Rain and dust must stay out where a removable panel covers an opening in a robot's sloping hood, and the panel comes off for service. With x across and y up the slope from the middle of the hood's lower edge, the opening's corners lie at (±158, 36) and (±262, 222), rounded 15 mm; a bar round the opening has its outer face on that outline and stands 3.5 mm above the hood. The panel is 4 mm aluminium, held 4 mm off the hood by six posts of 7.1 mm diameter at (±156, 19), (±130, 246) and (±280, 246), with an M4 screw in each. The seal lies between hood and panel, and twenty are needed a year.

Six M4 screws far apart can't press solid rubber evenly under a 4 mm panel; it would bow between them. Soft closed-cell EPDM sponge needs only about 460 N in all and doesn't soak up water.

The sheet is 6 mm thick. The posts stop the panel at 4 mm, so the squeeze beside them is a third, however hard the screws are turned, and about a quarter between them.

The ring follows the opening and is 13 mm wide. Its inner edge lies against the bar, which keeps it from creeping inward. Its outer edge ends about 1 mm short of the lower posts, so it needs no notches. It is laser cut in one piece, without joints that could leak, from self-adhesive sheet, so it stays on the hood when the panel comes off.

The model, in CadQuery:

```python
"""Panel gasket."""

import cadquery as cq

PANEL_GASKET = (13, 6)
OPENING = [(-158, 36), (158, 36), (262, 222), (-262, 222)]
OPENING_ROUND = 15


def opening_block(thick, beyond=0):
    outline = cq.Workplane("XY").polyline(OPENING).close()
    if beyond:
        outline = outline.offset2D(beyond, "intersection")
    return outline.extrude(thick).edges("|Z").fillet(OPENING_ROUND + beyond)


def make_panel_gasket():
    """Soft closed-cell EPDM sponge: 460 N in all squeeze it by a third at the screws and by a quarter between them"""
    wide, thick = PANEL_GASKET
    return opening_block(thick, wide).cut(opening_block(thick))


result = make_panel_gasket()
```
